Inside a mobile robot's frame, one part on each side, in an upright plane, supports the lift shaft and the rear running gear. Datum: floor under the drive axle; x aft, z up, in mm.

- Base plate: top at z = 40.
- Lift shaft: 30 diameter at x = 232, z = 118, lowered in from above. A 50 pulley hub reaches through this plane. The bearing's two M10 bolts are 116.5 apart, level. Belt pull 3 kN, upward.
- Lift buffer: M6 stud, standing at x = 172, z = 192.
- Mast seat: on the outer face, x 302 to 440, z 180 to 200.
- Cross tube 40 x 60: centred at x = 562, z = 186, pushing up with 1.5 kN and, at a floor step, twisting with 265 N m.
- Swinging beam, 40 wide at x = 622: its top, z = 184, must be stopped after 5.2 of rise, with up to 3 kN.
- Sheet lining: rests at z = 220, x 510 to 660, on two M5 screws at x = 525 and 648.
- Castor at x = 622: sweeps a radius of 103, up to z = 125.
- 400 a year.

All these points lie in one upright plane, so a single laser-cut profile can hold them in register. It is 10 mm S235, tapped and welded into the frame.

The main field stands on the base plate up to z = 192. A 56 mm slot, open at the top, lets the shaft drop in and clears the 50 mm hub.

Aft of x = 440 the plate becomes a tail that climbs over the castor. Just ahead of the cross tube it is still 69 mm deep: 1.5 kN at 25 mm and the twist give 303 N m on 7,900 mm³, or 38 MPa. Under the tube the edge lies at z = 151, which leaves 4 to 5 mm all round for the weld.

Behind the tube the underside steps up to z = 189.2 and becomes the beam's stop. That arm is 31 mm deep: 3 kN at 35 mm gives 66 MPa, against a yield of 235. The tail's level top takes the lining's M5 threads.

CAD program (build123d, mm):

```python
"""Bearing plate."""

from functools import cache
from math import acos, hypot, radians, tan
from build123d import *

DOWN = (0, 0, -1)
RIGHT = (0, 1, 0)
LEFT = (0, -1, 0)
AFT = (1, 0, 0)
CUT = Mode.SUBTRACT
FOOTED = (Align.CENTER, Align.CENTER, Align.MIN)
PITCH = {3: 0.5, 4: 0.7, 5: 0.8, 6: 1, 8: 1.25, 10: 1.5, 12: 1.75}


def grid(xs, ys, zs):
    """All points of these coordinates; each is a number or several."""
    xs, ys, zs = (v if isinstance(v, (tuple, list, range)) else (v,) for v in (xs, ys, zs))
    return [(x, y, z) for x in xs for y in ys for z in zs]


def pm(value, about=0):
    return (about + value, about - value)


def flipped(points):
    return [(x, -y, z) for x, y, z in points]


def paired(points):
    """The points of the right side, then those of the left."""
    return [*points, *flipped(points)]


def facing(point, way):
    """The place of a part whose z points that way; its x stays as near to aft as it can."""
    z = Vector(way).normalized()
    x = Vector(AFT if abs(z.X) < 0.9 else RIGHT)
    return Plane(origin=point, x_dir=x - z * x.dot(z), z_dir=z).location


def side_plane(y):
    """A plane across y on which a sketch reads (x, z)."""
    return Plane.XZ.offset(-y)


def rods(points, way, d, length, mode=Mode.ADD):
    with Locations(*[facing(p, way) for p in points]):
        Cylinder(d / 2, length, align=FOOTED, mode=mode)


def holes(points, way, d, depth):
    rods(points, way, d, depth, CUT)


def tapped(points, way, d, depth):
    """Blind tapped holes; the tap drill runs on for three pitches."""
    holes(points, way, d, depth)
    holes(points, way, d - PITCH[d], depth + 3 * PITCH[d])


def outline(points, plane=Plane.XY, inset=0):
    """A polygon on a plane, drawn in by inset; a corner (u, v, r) is rounded."""
    turn = 1 if sum(a[0] * b[1] - a[1] * b[0] for a, b in zip(points, [*points[1:], points[0]])) > 0 else -1
    points = list(points)[::turn]
    corners = []
    for a, b, c in zip([points[-1], *points], points, [*points[1:], points[0]]):
        u, v = (Vector(b[:2]) - Vector(a[:2])).normalized(), (Vector(c[:2]) - Vector(b[:2])).normalized()
        at = Vector(b[:2]) + Vector(-u.Y - v.Y, u.X + v.X) * (inset / (1 + u.dot(v)))
        r = b[2] - inset * (1 if u.cross(v).Z > 0 else -1) if len(b) > 2 else 0
        back = r * tan(acos(u.dot(v)) / 2)
        corners.append((at - u * back, at + (v - u).normalized() * (hypot(r, back) - r), at + v * back) if r > 0 else (at, None, at))
    edges = []
    for (start, middle, end), after in zip(corners, [*corners[1:], corners[0]]):
        edges += [Edge.make_three_point_arc(start, middle, end)] if middle is not None else []
        edges += [Edge.make_line(end, after[0])] if (after[0] - end).length > 1e-6 else []
    return plane * Face(Wire(edges))


def rect(u, v, r=0, plane=Plane.XY):
    return outline([(u[0], v[0], r), (u[1], v[0], r), (u[1], v[1], r), (u[0], v[1], r)], plane)


def slab(face, way, thickness, mode=Mode.ADD):
    extrude(face, thickness, dir=way, mode=mode)


BELLY = 30
BASE_T = 10
FLOOR = BELLY + BASE_T  # top of the base plate
LINER_END = 145
SLOT_Z = (160, 224)  # the upper one is the top of the sheet lining
ROOF_T = 4
REAR_X = 622
REAR_H = 148
CASTOR_BEAM_SWING = 1
CASTOR_BEAM_END = (278, REAR_H + 36)
TRUNNION_Z = 186
BRIDGE_X = REAR_X - 60
BRIDGE_TUBE = (40, 60, 3)
WELD_LAND = 5
RECESS_ROOF = SLOT_Z[1] - ROOF_T
COLUMN_X = (190, 440)
CHEEK_PLATE_Y = (286, 296)
CHEEK_PLATE_TOP = 192
TAIL_X, TAIL_ROOT = (510, 660), 70  # each bearing plate runs on aft as a tail, whose top is level between these
RECESS_SCREWS = paired(grid((TAIL_X[0] + 15, TAIL_X[1] - 12), sum(CHEEK_PLATE_Y) / 2, SLOT_Z[1]))
LIFT_X = 232
LIFT_Z = 118
FLANGE_UNIT = (141.5, 83, 116.5, 13)  # FYTB 30 TF: length, width, bolt centres, flange
BEARING_BOLTS = grid(pm(FLANGE_UNIT[2] / 2, LIFT_X), CHEEK_PLATE_Y[0] - FLANGE_UNIT[3], LIFT_Z)
BUFFER_AT = (172, 291)


@cache
def make_bearing_plate():
    """Its tail carries the cross tube and the sheet lining, and stops the swinging beam's end from above; y = 0 is the middle of its thickness."""
    t, knee = CHEEK_PLATE_Y[1] - CHEEK_PLATE_Y[0], TRUNNION_Z - BRIDGE_TUBE[1] / 2 - WELD_LAND
    back, front = pm(BRIDGE_TUBE[0] / 2 + WELD_LAND, BRIDGE_X)
    stop = CASTOR_BEAM_END[1] + CHEEK_PLATE_Y[1] * tan(radians(CASTOR_BEAM_SWING))
    tail = [(COLUMN_X[1], TAIL_ROOT, 20), (front, knee, 20), (back, knee, 10), (back, stop, 8), (TAIL_X[1], stop, 5), (TAIL_X[1], RECESS_ROOF, 2), (TAIL_X[0], RECESS_ROOF, 20), (COLUMN_X[1], CHEEK_PLATE_TOP, 20)]
    with BuildPart() as plate:
        slab(outline([(LINER_END + 5, FLOOR), (COLUMN_X[1], FLOOR), *tail, (LINER_END + 5, CHEEK_PLATE_TOP)], side_plane(-t / 2)), RIGHT, t)
        slab(rect(pm(28, LIFT_X), (LIFT_Z - 28, 300), 28, side_plane(-t / 2)), RIGHT, t, CUT)
        holes([(x, t / 2, z) for x, _, z in BEARING_BOLTS], LEFT, 10, t)
        tapped([(BUFFER_AT[0], 0, CHEEK_PLATE_TOP)], DOWN, 6, 12)
        tapped([(x, 0, RECESS_ROOF) for x, y, _ in RECESS_SCREWS if y > 0], DOWN, 5, 10)
    return plate.part


result = make_bearing_plate()
```
